- Strengthens a flange of a pallet truck's fork near its root. Each of the two forks has two flanges, so 800 are needed a year.
- The fork is a channel, open downward: 170 wide, 65 deep, 10 thick. The inside bend begins 40 mm above the flange's lower edge.
- It is welded to the front of a backrest plate. Behind that plate a 20 mm heel stands in line with the flange and the 10 mm inside it.
- One fork carries 5 kN, centred 692 mm ahead of the backrest: 3.5 kN m at the root, and about 1.6 kN m at 400 mm ahead.
- Inside the channel a fixed leg runs 14 mm from the flange, and the fork moves up and down past it.

The plain channel would see 164 MPa at the root: 3.46×10⁶ N mm × 47.2 / 997,000. That holds once, but this weld is loaded with every pallet, and I want it near half.

The lower edge is farthest from the neutral axis, so metal helps most there. A strip 40 mm high fills the flat of the flange up to the bend. It is 10 mm thick, which leaves 4 mm to the leg. The root then sees 91 MPa.

It reaches 400 mm forward. Where it ends, the plain channel carries about 76 MPa, less than the root. The front end rises from 10 to 40 mm over a length of 80, so the stiffness doesn't jump at the last weld.

It is a flat piece of S355, like the fork, cut by laser and welded to flange and backrest.

The model, in FreeCAD:

```python
"""Fork doubler."""

import FreeCAD as App
import Part
from FreeCAD import Vector


FORK = dict(t=10, z=15, doubler=(400, 40))
CARRIAGE = dict(x=765)


def make_fork_doubler():
    """Doubles a flange toward the fork's root. It is drawn flat: the backrest's front is at x = 765, the fork points toward -x, and the flange's lower edge is at y = 15"""
    (length, height), x, z = FORK["doubler"], CARRIAGE["x"], FORK["z"]
    points = [
        Vector(x - length, z, 0),
        Vector(x, z, 0),
        Vector(x, z + height, 0),
        Vector(x - length + 2 * height, z + height, 0),
        Vector(x - length, z + FORK["t"], 0),
    ]
    outline = Part.Face(Part.makePolygon(points + points[:1]))
    return outline.extrude(Vector(0, 0, FORK["t"]))


result = make_fork_doubler()
Part.show(result)
```
